Everything that a palletizing robot needs from outside is plugged in at this plate on its base.
- Datum: plate centre, X across, Y up, mm.
- Base: upright milled face with 350 × 160 of room and a 300 × 112 opening. Six M6 threads: four on 316 × 130, two at X 0, Y ±65.
- Four connectors: body 34 × 78 through the plate, flange 45 × 116, four M4 screws on 32 × 103. Locking levers are 57 wide and must be worked by hand.
- Two air unions: M16 through the plate, 22 hexagon in front, 24 nut behind.
- Earth wire: its own M6 screw, from behind. The base has no other earth and gets it through this plate.
- Nuts behind the connectors can't be reached once they are wired.
- Loads: plugging forces only; the cables are clamped inside the base.
- Indoors, dusty. One per robot, 400 a year.

Width is the problem: four connectors and the air unions must share a 300 mm opening. I set the connectors at a pitch of 70 mm, from X −125 to 85. That leaves 13 mm between neighbouring levers, which is tight for a gloved hand but workable. The unions stand one above the other at X 132, with the earth screw below them.

The plate is 340 × 150 mm, laser-cut from S235 and powder-coated, with the earth screw's seat left bare. The rim of its back, where it lies on the base, is left bare too, and the base's milled face stays unpainted there: a coat between them could cut the base off from earth. Windows of 36 × 82 mm give the connector bodies 1 mm at the sides and 2 mm at the ends.

All connector screws go into threads in the plate, so the connectors need no nuts behind it. That sets the thickness: 5 mm gives M4 seven turns and the M6 earth screw five. The unions pass through 16.4 mm holes.

CAD program (CadQuery, mm):

```python
"""Connector panel."""

import cadquery as cq

CLEARANCE = {3: 3.4, 4: 4.5, 5: 5.5, 6: 6.6, 8: 9, 10: 11, 12: 13.5, 16: 17.5, 20: 22}


def corners_of(width, height):
    return tuple((x * width / 2, y * height / 2) for x, y in ((1, 1), (-1, 1), (-1, -1), (1, -1)))


PANEL, PANEL_THICK = (340, 150), 5
PANEL_BOLT_D, PANEL_BOLTS = 6, corners_of(316, 130) + ((0, 65), (0, -65))
SOCKETS, SOCKET_CUTOUT = [(x, 0) for x in (-125, -55, 15, 85)], (36, 82)  # size 16 industrial connectors, 13 apart over their levers: three for power, one for signals
SOCKET_FLANGE_BOLT_D, SOCKET_FLANGE_BOLTS = 4, corners_of(32, 103)
AIR_PORTS = ((132, 36), (132, 4))
EARTH_AT = (138, -42)
EARTH_SCREW_D = 6

AIR_UNION = 16

windows = (
    cq.Workplane("XY")
    .pushPoints(SOCKETS)
    .rect(*SOCKET_CUTOUT)
    .extrude(PANEL_THICK)
    .edges("|Z")
    .fillet(3)
)

panel_threads = [(x + dx, y + dy) for x, y in SOCKETS for dx, dy in SOCKET_FLANGE_BOLTS]

result = (
    cq.Workplane("XY")
    .box(*PANEL, PANEL_THICK, centered=(True, True, False))
    .edges("|Z")
    .fillet(8)
    .cut(windows)
    .faces(">Z")
    .workplane(origin=(0, 0, PANEL_THICK))
    .pushPoints(PANEL_BOLTS)
    .hole(CLEARANCE[PANEL_BOLT_D])
    .pushPoints(panel_threads)
    .hole(SOCKET_FLANGE_BOLT_D)
    .pushPoints([EARTH_AT])
    .hole(EARTH_SCREW_D)
    .pushPoints(AIR_PORTS)
    .hole(AIR_UNION + 0.4)
)
```
